A link in a walking robot's leg: a servo turns it about one hinge, and the next link is bolted to it. 144 a year.

Datum: on the hinge axis z, midway between the servo's two horns, x toward the next link.
- Horns: discs of 19.5 mm, outer faces at z ±18.5, each with four M2 threads on a 14 mm circle and an 8 mm recess in the middle.
- The next link's flat face lies at x 22.75, with M2 bolts at y ±6, z ±6.
- The servo's body turns between the horns. At the end of its travel it reaches 20 mm from the axis on this side within y ±10, 18.9 mm within y ±8, and further outside that. It is 29 mm high, but its long edges are bevelled by 2 mm, so at 20 mm it fills only z ±12.5.
- A cable plug of 4.6 x 7.8 mm must pass through to the next link, along x. A split grommet for a 10 mm hole then guards the cable.
- Worst loads: 12.5 N parallel to the axis, acting 150 mm from it, and a stall torque of 3.4 N m at one horn.

A U of sheet slides over both horns and gives the next link a flat web. At 144 a year, laser and brake beat a stamping die.

The leg's load makes 1.9 N m. The arms, 39.3 mm apart at mid-thickness, take it as 48 N of pull and push. The pull bends the web over the bolt row, 13.6 mm away: 48 x 13.6 = 650 N mm. With 20 mm of width less two bolt holes, 2.29 mm sheet sees about 48 MPa. At 1.52 mm it would be 108 and the web would flex over three times as much, so this part gets a thicker gauge. Stall torque puts 3400 / (4 x 7) = 121 N on each horn screw. It also twists the web between that arm and the bolts, and this sets the gauge. In 1.9 mm sheet it would make 3 x 3400 / (20 x 1.9²) = 141 MPa in shear, where aluminium 5052-H32 yields at about 110. That is over by more than a quarter, and the web would take a set at a stall. The 2.29 mm sheet brings the shear to 97 MPa. The web's inner face lies at x 20.46, and at the bends square edges at y ±10 would pass the servo's body by only 0.2 mm; with a 0.5 mm chamfer round the whole inside edge, cut while the blank is flat, they clear it by over 0.4 mm. Bolts and grommet have two webs, 4.6 mm, to span. With a 1.6 mm nut that takes M2 x 8 bolts, their heads on this side and at most 1 mm high: heads of 1.6 mm would reach in to x 18.86, and the body comes out to 18.9.

The arms end in 10 mm radii round the horns. Their 8 mm bores match the horns' recesses, so a plain pin centres them during assembly. A 10 mm hole in the web passes the plug, which measures 9.1 across corners. The shoulders are bevelled at 45 degrees, with a narrow slot over each.

The model, in build123d:

```python
"""Hip bracket. Two of these, crossed and bolted back to back, make a hip."""

import math
from build123d import *

T, T_HIP = 1.52, 2.29  # stock gauges for 1.5 and 2.3; a stalled servo would twist a web of 1.9 past yield
CLEAR = {2: 2.2, 2.5: 2.8, 3: 3.4}
FAR = 300  # a cut right through
COXA = 45.5
HORN_FACE = 18.5
HORN_PCD = 14
HORN_HOLES = [(HORN_PCD / 2, 0), (0, HORN_PCD / 2), (-HORN_PCD / 2, 0), (0, -HORN_PCD / 2)]
CHEEK_R, CHEEK_BORE = 10, 8  # the horns' recesses have the same bore: a plain pin centres cheek on horn while the screws go in
HIP_BACK, HIP_CHAMFER, HIP_CABLE_HOLE = COXA / 2, 6.5, 10  # the hole passes a servo plug before its grommet goes in
HIP_BOLTS = [(y, z) for y in (-6, 6) for z in (-6, 6)]
HIP_SLOT_START, HIP_SLOT_RUN, HIP_SLOT_W = 11, 3.5, 2
HIP_EDGE = 0.5  # chamfer on the inside, where the servo's body passes web and bends


def polar(origin, length, angle):
    return origin[0] + length * math.cos(math.radians(angle)), origin[1] + length * math.sin(math.radians(angle))


def outline(corners, r=0):
    """A closed outline. A corner is (x, y), rounded by r, or (x, y, radius)."""
    with BuildSketch() as sketch:
        with BuildLine():
            Polyline(*[c[:2] for c in corners], close=True)
        make_face()
        for x, y, radius in ((*c, r)[:3] for c in corners):
            if radius:
                fillet(sketch.vertices().sort_by_distance((x, y, 0))[0], radius)
    return sketch.sketch


def about_x(half):
    return [*half, *[(x, -y, *r) for x, y, *r in reversed(half)]]


def strip(corners, t=T, width=None):
    """The section of a bent sheet along its middle line."""
    with BuildSketch() as sketch:
        with BuildLine():
            FilletPolyline(*corners, radius=1.5 * t)
        trace(line_width=width or t)
    return sketch.sketch


def holes(places, d):
    with BuildSketch() as sketch:
        with Locations(*places):
            Circle(d / 2)
    return sketch.sketch


def rectangle(x0, x1, y0, y1):
    return [(x0, y0), (x1, y0), (x1, y1), (x0, y1)]


def span(*limits):
    return outline(rectangle(*limits))


def horn_pattern():
    with BuildSketch() as sketch:
        Circle(CHEEK_BORE / 2)
        add(holes(HORN_HOLES, CLEAR[2]))
    return sketch.sketch


arm, web = HORN_FACE + T_HIP / 2, HIP_BACK - T_HIP / 2
shoulder = (web - HIP_CHAMFER, arm)
slot_end = polar(shoulder, HIP_SLOT_RUN, -45)
with BuildPart() as bracket:
    with BuildSketch(Plane.XZ):
        add(strip(about_x([(-CHEEK_R, arm), shoulder, (web, arm - HIP_CHAMFER)]), T_HIP))
    extrude(amount=CHEEK_R, both=True)
    with BuildSketch():
        add(span(0, HIP_BACK, -CHEEK_R, CHEEK_R))
        Circle(CHEEK_R)
        add(horn_pattern(), mode=Mode.SUBTRACT)
    extrude(amount=FAR, both=True, mode=Mode.INTERSECT)
    with BuildSketch(Plane.YZ.offset(web)):
        Circle(HIP_CABLE_HOLE / 2)
        add(holes(HIP_BOLTS, CLEAR[2]))
    extrude(amount=T_HIP, both=True, mode=Mode.SUBTRACT)
    for s in (1, -1):  # a slot runs over each shoulder
        with BuildSketch(Plane.XZ):
            add(strip([(x, s * z) for x, z in ((HIP_SLOT_START, arm), shoulder, slot_end)], T_HIP, 1.5 * T_HIP))
        extrude(amount=HIP_SLOT_W / 2, both=True, mode=Mode.SUBTRACT)
        with Locations(Pos(HIP_SLOT_START, 0, s * arm), Pos(slot_end[0], 0, s * slot_end[1]) * Rot(0, s * 45, 0)):
            Cylinder(HIP_SLOT_W / 2, 1.5 * T_HIP, mode=Mode.SUBTRACT)
    chamfer(bracket.edges().filter_by(Axis.Z).group_by(Axis.X)[-2], HIP_EDGE)  # from the web's inner edges it runs on round bends and arms

result = bracket.part
```
